This part joins a polisher's motor to its upright spindle. Datum: where the two axes cross; x forward, y sideways, z up.
- Motor bearing 26 x 8 on x, front face at x = -33, kept in both ways.
- Needle bearing 12 x 10 on z, underside at -4; 360 N sideways.
- Gear 49.2 across, turning below z = -2.9. The motor's pinion, 8.6 across on x, drives it and ends at x = -18.5.
- Cover: flat joint at z = -17, spigot 51 x 2.7, M3 screws on a 40.5 square.
- Motor housing: joint at x = -43, outline 74.4 x 75.4, wall 2.8, 4 mm screws on a 54 square.
- Handle: M8 screws at x = -26.5, z = 0, entering 11.5 from faces at y = ±38.6; 75 N each. Its rib, 2.5 x 25 at x = -40, comes down to z = 35.5 and takes 14 Nm about the screws.
- Lock pin 5.86 at x = 13.5, sliding 3.6; 296 N sideways at z = -8.7. Its 19 x 14 button bottoms at z = 8; its 9.6 spring sits at 5.5.
- Fan air leaves forward through 200 mm² or more, no gap passing a 12 mm finger.
- 100,000 a year.

Two bearing seats at right angles must stay true to each other, and the M8 threads need metal, so this is an A380 die casting with machined seats. A rear slide forms the flange's hollow and the air slots, and two side slides core the handle holes. The seats carry about 0.4 mm of stock.

The motor bearing's bore is 25.99 mm, with a shoulder at x = -33 and a circlip groove behind. The needle seat is 11.965 mm. Both are press fits.

The lock pin is loaded 6.1 mm below its guide. With a guide 8.1 mm long, the mouth takes 296 × 14.2 / 8.1 = 519 N. The M8 holes are threaded 14 mm deep, past the screws' 11.5 mm.

Two slots below the head and a curved one above, under a hood, pass over 300 mm² at their narrowest. None is wider than 5 mm. A lip enters the motor housing with 0.15 mm of play and centres the case. A notch in the flange's top takes the handle's rib.

The part in CadQuery (millimetres):

```python
"""Gear case."""

from math import cos, pi, radians, sin, tan
import cadquery as cq

DRAFT = 0.7
LEAN = 0.03  # draft of the sculpted skins at their seams
NEEDLE_Z, NEEDLE_D, NEEDLE_W = -4, 12, 10  # needle bearing HK0810
RING_GROOVE = 1.3
RING_FIT, CUP_FIT = 0.01, 0.035  # the bores in aluminium are this much under the ball bearings and the drawn cup
LOCK_X = 13.5
LOCK_D = 6
LOCK_GUIDE = -2.6
LOCK_WELL = 5.5
BUTTON_X = (2.5, 21.5)
BUTTON_W = 14
POCKET_FLOOR = 8
CASE_BOTTOM, FLANGE_X, FLANGE_FRONT = -17, -43, -36
LOWER_PLAN, UPPER_PLAN = (31.3, 30.6, 28.3, 23), (26.8, 29.4, 27, 20)  # nose x, half-widths at flange and nose, radius
CROWN, ROOF_Z = -40, 21  # the top is an arc about an axis along X at this height
SPIGOT_D = 51
SPIGOT_H = 2.7
CASE_SCREWS, CASE_SEAT = 54, -38.5  # a square pattern, and the face under the heads
COVER_SCREWS = 40.5
COVER_REAR, OUTLETS, OUTLET_W = -31.5, ((-29.5, 28), (-24, 36)), 4  # height and length of the lower air outlets
HOOD, HOOD_X, HOOD_Y, HOOD_TOP = -10, -28, 17.5, 33.3  # the upper outlet is an arc about an axis at this height, in a hood
HOOD_STEP, HOOD_SLOT_Z, HOOD_SLOT_ARC = (-22, 25.5), 29.3, 40
CASE_POCKETS = [(7, [(12, -14.4), (27.2, -14.4), (27.2, -5.8), (31.4, -5.8), (31.4, 5.8), (25.6, 5.8), (24.4, 10.4), (12, 10.4)]),
                (16, [(18.2, -14), (26.8, -14), (26.8, -5.6), (18.2, -5.6)]), (21, [(17, 5.4), (25, 5.4), (23.8, 10), (17, 10)]),
                (10.5, [(0, 14), (11, 14), (11, 22.8), (0, 24.3)])]  # depth and outline
STOCK = 0.4  # on machined seats
FRONT_X, FRONT_D, FRONT_W = -41, 26, 8  # bearing 629
LIP_X = -45
COLLAR = (37.2, -37.7, 37.7, 3.5)
WALL = 2.8
HANDLE_X = -26.5
BOSS_Y = 38.6
NOTCH_X, NOTCH_Z, NOTCH = -40, 35.2, (2.8, 26)  # in the flange, for the rib that keeps the handle from turning


def arch(a, b, bulge, n):
    """Half a rounded section from a to b, leaning in from that seam."""
    mid, half, points = (a + b) * 0.5, (a - b) * 0.5, []
    for k in range(13):
        c, s = cos(k * pi / 12), abs(sin(k * pi / 12))
        r = (abs(c) ** n + s ** n) ** (-1 / n)
        points.append(mid + half * (c * r * (1 - LEAN * s * r)) + bulge * (s * r))
    tangents = [(bulge * way - half * LEAN) * (pi / 12) for way in (1, -1)]
    return cq.Edge.makeSpline(points, tangents=tangents, parameters=list(range(13)), scale=False)


def section(x, half, bottom, top, n, inset=0):
    """The outline across X."""
    a, b = cq.Vector(x, 0, top - inset), cq.Vector(x, 0, bottom + inset)
    bulge = cq.Vector(0, half - inset, 0)
    return cq.Wire.assembleEdges([arch(a, b, bulge * -1, n), arch(a, b, bulge, n)])


def tube(*rows):
    """A ruled body through rows of (x, outline, inset)."""
    return cq.Workplane(obj=cq.Solid.makeLoft([section(x, *outline, inset) for x, outline, inset in rows], True))


def polygon(points):
    """A closed outline with sharp corners."""
    return cq.Wire.makePolygon([cq.Vector(*point) for point in points], close=True)


def rounded(points, radii):
    """A face with rounded corners."""
    face = cq.Face.makeFromWires(polygon(points))
    for point, radius in zip(points, radii):
        corner = min(face.Vertices(), key=lambda v: (v.Center() - cq.Vector(*point)).Length)
        face = face.fillet2D(radius, [corner])
    return cq.Sketch().face(face.outerWire())


def drafted(plane, sketch, height, taper):
    """Bodies that rise from a sketch on the plane, with corners that stay sharp along the draft."""
    inset, bodies = abs(height) * tan(radians(taper)), []
    for face in sketch:
        outline = face.outerWire()
        end = outline.offset2D(-inset, "intersection")[0].moved(cq.Location((0, 0, height)))
        bodies.append(cq.Solid.makeLoft([outline, end]).moved(cq.Location(plane)))
    return cq.Workplane(obj=cq.Compound.makeCompound(bodies))


def turned(profile, plane=cq.Plane.named("XY")):
    """A profile of (radius, z), revolved about the normal of the plane."""
    body = cq.Workplane("XZ").polyline(profile).close().revolve(360, (0, 0, 0), (0, 1, 0))
    return cq.Workplane(obj=body.val().moved(cq.Location(plane)))


def corner_posts(grow=0):
    """The four corners of the collar that take the case screws."""
    return (
        cq.Sketch()
        .rarray(CASE_SCREWS + 8, CASE_SCREWS + 8, 2, 2)
        .rect(16 + 2 * grow, 16 + 2 * grow)
        .reset()
        .vertices()
        .fillet(4 + grow)
        .reset()
    )


def head_plan(nose, rear_half, nose_half, radius, rear=FLANGE_X + 0.5, rear_radius=1):
    return rounded([(rear, -rear_half), (nose, -nose_half), (nose, nose_half), (rear, rear_half)], (rear_radius, radius, radius, rear_radius))


def roof(drop=0):
    """All that lies under the crowned, scooped top of the head, lowered by drop."""
    return (
        cq.Workplane("XZ")
        .moveTo(10, 15)
        .lineTo(35, 11.8)
        .lineTo(35, -25)
        .lineTo(FLANGE_X, -25)
        .lineTo(FLANGE_X, ROOF_Z + 5)
        .lineTo(FLANGE_FRONT + 2, ROOF_Z + 5)
        .radiusArc((-23, ROOF_Z), -16)
        .lineTo(-2, ROOF_Z)
        .threePointArc((3.5, 17), (10, 15))
        .close()
        .revolve(160, (0, CROWN, 0), (1, CROWN, 0))
        .rotate((0, 0, CROWN), (1, 0, CROWN), -80)
        .translate((-max(drop, 0) / 2, 0, -drop))
    )


def button_plan(grow):
    (back, front), half = BUTTON_X, BUTTON_W / 2 + grow
    return rounded([(back - grow, -half), (front + grow, -half), (front + grow, half), (back - grow, half)], (2 + grow, 6.5 + grow, 6.5 + grow, 2 + grow))


def gear_room():
    r = SPIGOT_D / 2 - STOCK
    bottom = CASE_BOTTOM - STOCK
    room = turned([(0, bottom), (r + 0.2, bottom), (r - 0.1, 0), (23, 3), (19.5, ROOF_Z), (0, ROOF_Z)])
    # bay for the pinion
    bay = cq.Sketch().rect(20, 31).vertices().fillet(5).reset()
    room = room.union(cq.Workplane(origin=(COVER_REAR + 13, 0, bottom)).placeSketch(bay).extrude(38, taper=4))
    # cores out the corners
    room = room.union(cq.Workplane(origin=(0, 0, bottom)).pushPoints([(-12.6, 22), (-12.6, -22)]).circle(4.6).extrude(20, taper=2))
    room = room.intersect(roof(3.5))
    room = room.cut(drafted(cq.Plane.named("XY", (0, 0, POCKET_FLOOR - 4)), button_plan(2.5), 15, -2))
    room = room.cut(turned([(0, NEEDLE_Z), (8.6, NEEDLE_Z), (9.4, ROOF_Z), (0, ROOF_Z)]))
    guide = turned([(0, LOCK_GUIDE), (4.7, LOCK_GUIDE), (6.3, LOCK_GUIDE + 1), (7.6, 10), (0, 10)])
    return room.cut(guide.translate((LOCK_X, 0, 0)))


def lower_pins():
    """Cores for the needle bearing's seat."""
    top = NEEDLE_Z + NEEDLE_W
    return [turned([(0, NEEDLE_Z), (5.7, NEEDLE_Z), (5.2, top), (0, top)]),
            turned([(0, top), (2.8, top), (2.3, 16), (0, 16)]).translate((-2.3, 0, 0))]


def side_pins():
    """Cores for the handle bolts."""
    lead = [(0, BOSS_Y), (3.25, BOSS_Y), (2.8, BOSS_Y - 16), (0, BOSS_Y - 16)]
    return [turned(lead, cq.Plane((HANDLE_X, 0, 0), normal=(0, side, 0))) for side in (1, -1)]


def hood_slot(width):
    """The outline of the upper air outlet, an arc with round ends."""
    middle = HOOD_SLOT_Z - HOOD
    inner, outer = middle - width / 2, middle + width / 2
    s, c = sin(radians(HOOD_SLOT_ARC / 2)), cos(radians(HOOD_SLOT_ARC / 2))
    return (
        cq.Workplane()
        .moveTo(outer * s, HOOD + outer * c)
        .threePointArc((0, HOOD + outer), (-outer * s, HOOD + outer * c))
        .tangentArcPoint((-inner * s, HOOD + inner * c), relative=False)
        .threePointArc((0, HOOD + inner), (inner * s, HOOD + inner * c))
        .tangentArcPoint((outer * s, HOOD + outer * c), relative=False)
        .close()
        .val()
    )


def case_rear_cores():
    """What the rear slide forms: the flange's hollow, bearing seat, air outlets and screw holes."""
    seat, shoulder = FRONT_D / 2 - STOCK, FRONT_X + FRONT_W - STOCK
    across = cq.Plane.named("YZ")
    inside = cq.Plane.named("YZ", (FLANGE_FRONT - 4, 0, 0))

    cores = tube((LIP_X, COLLAR, WALL + 2.2), (FLANGE_FRONT - 3.5, COLLAR, WALL + 2.5))
    cores = cores.cut(drafted(cq.Plane.named("YZ", (LIP_X, 0, 0)), corner_posts(2.2), 6, -3))
    cores = cores.cut(turned([(0, LIP_X), (16.4, LIP_X), (16.4 + 6 * tan(radians(3)), LIP_X + 6), (0, LIP_X + 6)], across))
    cores = cores.union(turned([(0, LIP_X), (seat + 0.15, LIP_X), (seat - 0.25, shoulder), (11, shoulder), (10.5, -20), (0, -20)], across))

    for z, length in OUTLETS:
        outlet = cq.Sketch().push([(0, z)]).slot(length - OUTLET_W, OUTLET_W).reset()
        cores = cores.union(drafted(inside, outlet, 4, 3))

    depth = HOOD_X - FLANGE_FRONT + 4.5
    start = hood_slot(OUTLET_W + 0.6)
    end = hood_slot(OUTLET_W + 0.6 - 2 * depth * tan(radians(2))).moved(cq.Location((0, 0, depth)))
    cores = cores.union(cq.Workplane(obj=cq.Solid.makeLoft([start, end], True).moved(cq.Location(inside))))

    cores = cores.union(
        cq.Workplane("YZ", origin=(FLANGE_X, 0, 0))
        .rarray(CASE_SCREWS, CASE_SCREWS, 2, 2)
        .circle(2.4)
        .extrude(CASE_SEAT - FLANGE_X + 0.1, taper=2.5)
    )
    for depth, outline in CASE_POCKETS:
        mirrored = [(-y, z) for y, z in reversed(outline)]
        pocket = cq.Sketch().face(polygon(outline)).face(polygon(mirrored)).clean()
        hub = turned([(0, 0), (16.8, 0), (16.8 + depth * tan(radians(2)), depth), (0, depth)], inside)
        cores = cores.union(drafted(inside, pocket, depth, 2).cut(hub))
    return cores


def on_rim(edge):
    """Whether an edge runs around the top of the head."""
    center = edge.Center()
    return (center.z > 8 and center.x > FLANGE_FRONT + 5 and edge.BoundingBox().zmin > 8
            and center.y ** 2 + (center.x > 15) > 0.5)


def case_casting():
    """The gear case as it leaves the die."""
    upper = cq.Workplane().placeSketch(head_plan(*UPPER_PLAN)).extrude(ROOF_Z + 6, taper=13).intersect(roof())
    upper = upper.edges().filter(on_rim).fillet(1.2)
    # scallops that let a driver reach the upper screws
    scallop = [(-40, 15), (-26, 16), (-16, 24), (-16, 32), (-40, 32)]
    scallops = cq.Sketch().face(polygon(scallop)).face(polygon([(x, -y) for x, y in reversed(scallop)]))
    upper = upper.cut(drafted(cq.Plane.named("XY", (0, 0, 13)), scallops, 14, -5))

    arrow = (
        cq.Workplane(origin=(0, 0, ROOF_Z - 3))
        .polyline([(-6.2, 9.5), (-6.2, -4), (-7.4, -4), (-5.2, -10), (-3, -4), (-4.2, -4), (-4.2, 9.5)])
        .close()
        .extrude(4)
        .intersect(roof(-0.5))
    )

    step_x, step_z = HOOD_STEP
    hood_profile = rounded([(FLANGE_FRONT - 2, 15), (step_x + 0.5, 15), (step_x, step_z), (HOOD_X, step_z), (HOOD_X - 0.3, HOOD_TOP), (FLANGE_FRONT - 2, HOOD_TOP)],
                           (0.5, 0.5, 3.5, 1, 0.6, 0.5))
    hood_plan = cq.Sketch().rect(2 * (step_x + 2 - FLANGE_X), 2 * HOOD_Y + 2).vertices().fillet(5).reset()
    hood = (
        cq.Workplane("XZ")
        .placeSketch(hood_profile)
        .revolve(80, (0, HOOD, 0), (1, HOOD, 0))
        .rotate((0, 0, HOOD), (1, 0, HOOD), -40)
        .intersect(cq.Workplane(origin=(FLANGE_X, 0, 12)).placeSketch(hood_plan).extrude(23, taper=3))
    )

    flange = tube((FLANGE_X, COLLAR, 0), (FLANGE_FRONT + 1, COLLAR, 0)).intersect(
        cq.Workplane("XZ")
        .polyline([(FLANGE_X, -40), (FLANGE_FRONT - 0.7, -40), (FLANGE_FRONT, 0), (FLANGE_FRONT - 0.7, 40), (FLANGE_X, 40)])
        .close()
        .extrude(40, both=True)
    )
    for z in (1, -1):  # seats for the screw heads
        plane = cq.Plane((CASE_SEAT, 0, z * CASE_SCREWS / 2), xDir=(0, 1, 0), normal=(1, 0, z * tan(radians(DRAFT))))
        for y in (1, -1):
            seat = rounded([(y * 22.3, z * -5), (y * 45, z * -5), (y * 45, z * 18), (y * 21.5, z * 18)], (4, 4, 4, 4))
            flange = flange.cut(cq.Workplane(plane).placeSketch(seat).extrude(4))

    # centres the case in the motor housing
    lip = tube((LIP_X, COLLAR, WALL + 0.15), (FLANGE_X, COLLAR, WALL + 0.15))
    lip = lip.cut(cq.Workplane("YZ", origin=(LIP_X, 0, 0)).placeSketch(corner_posts(0.3)).extrude(FLANGE_X - LIP_X))

    case = drafted(cq.Plane.named("XY"), head_plan(*LOWER_PLAN), CASE_BOTTOM - STOCK, 1.5)
    # the ledge
    case = case.union(cq.Workplane().placeSketch(head_plan(*LOWER_PLAN)).extrude(1, taper=40))
    for part in (upper, arrow, hood, flange, lip):
        case = case.union(part)
    # bosses for the handle
    web = HANDLE_X - FLANGE_FRONT + 1
    case = case.union(
        cq.Workplane("XZ", origin=(HANDLE_X, 0, 0))
        .moveTo(0, 9)
        .lineTo(-web, 9)
        .lineTo(-web, -9)
        .lineTo(0, -9)
        .threePointArc((9, 0), (0, 9))
        .close()
        .extrude(BOSS_Y, both=True)
    )
    case = case.union(cq.Workplane("YZ", origin=(LIP_X, 0, 0)).circle(17).extrude(FLANGE_X - LIP_X))

    for core in (case_rear_cores(), gear_room(), *lower_pins(), *side_pins()):
        case = case.cut(core)
    notch = cq.Sketch().rect(*NOTCH).vertices().fillet(0.6).reset()
    case = case.cut(drafted(cq.Plane.named("XY", (NOTCH_X, 0, NOTCH_Z)), notch, 3, -2))
    case = case.cut(drafted(cq.Plane.named("XY", (0, 0, POCKET_FLOOR)), button_plan(0.3), 14, -2))
    well = 5.2 + (POCKET_FLOOR - LOCK_WELL) * tan(radians(2))
    return case.cut(turned([(0, LOCK_WELL), (5.2, LOCK_WELL), (well, POCKET_FLOOR), (0, POCKET_FLOOR)]).translate((LOCK_X, 0, 0)))


def drilled(plane, d, depth, point):
    """A tapped blind hole down from the plane; it goes on at its core size to the drill's point."""
    core, end = point
    return turned([(0, 0), (d / 2, 0), (d / 2, -depth), (core / 2, -depth), (core / 2, -end), (0, -end - core * 0.18)], plane)


M3_HOLE, M8_HOLE = (3, 7.5, (2.5, 9)), (8, 14, (6.8, 16.5))  # thread and its depth; core drill and its depth

p = (
    case_casting()
    .cut(cq.Workplane(origin=(FLANGE_FRONT + 3, 0, CASE_BOTTOM - 1)).box(70, 70, 1, centered=(False, True, False)))
    .cut(cq.Workplane(origin=(0, 0, CASE_BOTTOM)).circle(SPIGOT_D / 2).extrude(SPIGOT_H + 0.5))
    .cut(cq.Workplane(origin=(0, 0, NEEDLE_Z)).circle((NEEDLE_D - CUP_FIT) / 2).extrude(NEEDLE_W + 0.5))
    .cut(cq.Workplane(origin=(LOCK_X, 0, LOCK_GUIDE)).circle(LOCK_D / 2).extrude(LOCK_WELL - LOCK_GUIDE))
)
for x in (1, -1):
    for y in (1, -1):
        corner = (x * COVER_SCREWS / 2, y * COVER_SCREWS / 2, CASE_BOTTOM)
        p = p.cut(drilled(cq.Plane(corner, normal=(0, 0, -1)), *M3_HOLE))
for side in (1, -1):
    p = p.cut(drilled(cq.Plane((HANDLE_X, side * BOSS_Y, 0), normal=(0, side, 0)), *M8_HOLE))
p = p.cut(cq.Workplane("YZ", origin=(LIP_X, 0, 0)).circle((FRONT_D - RING_FIT) / 2).extrude(FRONT_X + FRONT_W - LIP_X))
p = p.cut(cq.Workplane("YZ", origin=(FRONT_X - RING_GROOVE, 0, 0)).circle(27.2 / 2).extrude(RING_GROOVE))

result = p
```
